- Bring the last water in a small tank to a wick, whichever side of the tank is down.
- Datum: the tank's floor, z = 0, and an upright axis A. The floor lies inside corners (-55, -7), (-55, -42), (1, -48), (35, -33), (35, 1), (-11, 1), (-19, -7) and within 50 mm of A, less a 1.8 mm wall.
- A sump opens in the floor along the line at 223° from A. Its inner wall is 41.9 mm from A, it is 20 mm wide, and its bottom is at z -17.
- The wick points along that line at z -7.3. It is 8 mm across, and its flat end is 43.1 mm from A. It must be touched with light pressure.
- Three pins from the tank's lid end at z 1.6.
- Water with cleaning fluid.
- 50,000 a year.

Water gathers in a different corner each time the tank turns, so the felt covers the floor up to the sump and links nearly every corner to the wick. It is polyester, which doesn't rot or swell, 2 mm thick, and cut with a steel-rule die.

The outline stays about 0.3 mm inside the tank's walls, so it drops in without folding. The three pins squeeze it by 0.4 mm and keep it down when the tank hangs upside down.

At the sump a tongue, 10 mm wide, turns down through 90°. It is bent over a hot former, so it keeps its shape. It hangs to z -14.8, past the whole end of the wick and clear of the sump's bottom.

Between wick and sump wall there is only about 1.2 mm, so the 2 mm felt is pressed against the wick's end. That contact carries the water over; a gap would break the film.

The model, in CadQuery:

```python
"""Wick felt. Axis A stands at x -75, y 0, and the tank's floor is at z 46.8."""

import cadquery as cq

AXIS_X = 75  # axis A is this far from the origin, toward -x
NOZZLE_ANGLE = 223
DUCT_TOP = 45
TANK_WALL = 1.8
TANK_R = 50
SUMP_R = 40
FELT_T = 2
FELT_TONGUE = 10
FELT_END_Z = 32
FELT_Z, FELT_BEND_X = DUCT_TOP + TANK_WALL, SUMP_R + TANK_WALL - FELT_T + 0.2  # the bend starts this far from axis A


def along_nozzle(body):
    """Turn a body drawn with axis A at the origin and the wick's line on +x into place."""
    return body.rotate((0, 0, 0), (0, 0, 1), NOZZLE_ANGLE).translate((-AXIS_X, 0, 0))


def tank_plan():
    """The tank's outside in plan, as a slab with its top at FELT_Z."""
    outline = (
        cq.Workplane("XY", origin=(0, 0, FELT_Z))
        .polyline([(-130, -7), (-130, -42), (-74, -48), (-40, -33), (-40, 1), (-86, 1), (-94, -7)])
        .close()
        .extrude(-FELT_T)
    )
    return (
        cq.Workplane("XY", origin=(-AXIS_X, 0, FELT_Z))
        .circle(TANK_R)
        .extrude(-FELT_T)
        .intersect(outline)
        .edges("|Z")
        .fillet(4)
    )


sheet = (
    tank_plan()
    .faces(">Z")
    .wires()
    .toPending()
    .offset2D(-TANK_WALL - 0.4, "intersection")
    .extrude(FELT_T, combine=False)
)

clearance = (
    cq.Workplane("XY")
    .box(30, 100, FELT_T, centered=(False, True, False))
    .translate((FELT_BEND_X - 1, 0, FELT_Z))
)

# the tongue runs out of the sheet, bends and hangs down to FELT_END_Z
tongue = (
    cq.Workplane("XZ")
    .moveTo(FELT_BEND_X - 5, FELT_Z + FELT_T)
    .lineTo(FELT_BEND_X, FELT_Z + FELT_T)
    .tangentArcPoint((FELT_BEND_X + 2 * FELT_T, FELT_Z - FELT_T), relative=False)
    .lineTo(FELT_BEND_X + 2 * FELT_T, FELT_END_Z)
    .lineTo(FELT_BEND_X + FELT_T, FELT_END_Z)
    .lineTo(FELT_BEND_X + FELT_T, FELT_Z - FELT_T)
    .tangentArcPoint((FELT_BEND_X, FELT_Z), relative=False)
    .lineTo(FELT_BEND_X - 5, FELT_Z)
    .close()
    .extrude(FELT_TONGUE / 2, both=True)
)

felt = sheet.cut(along_nozzle(clearance)).union(along_nozzle(tongue))

result = felt
```
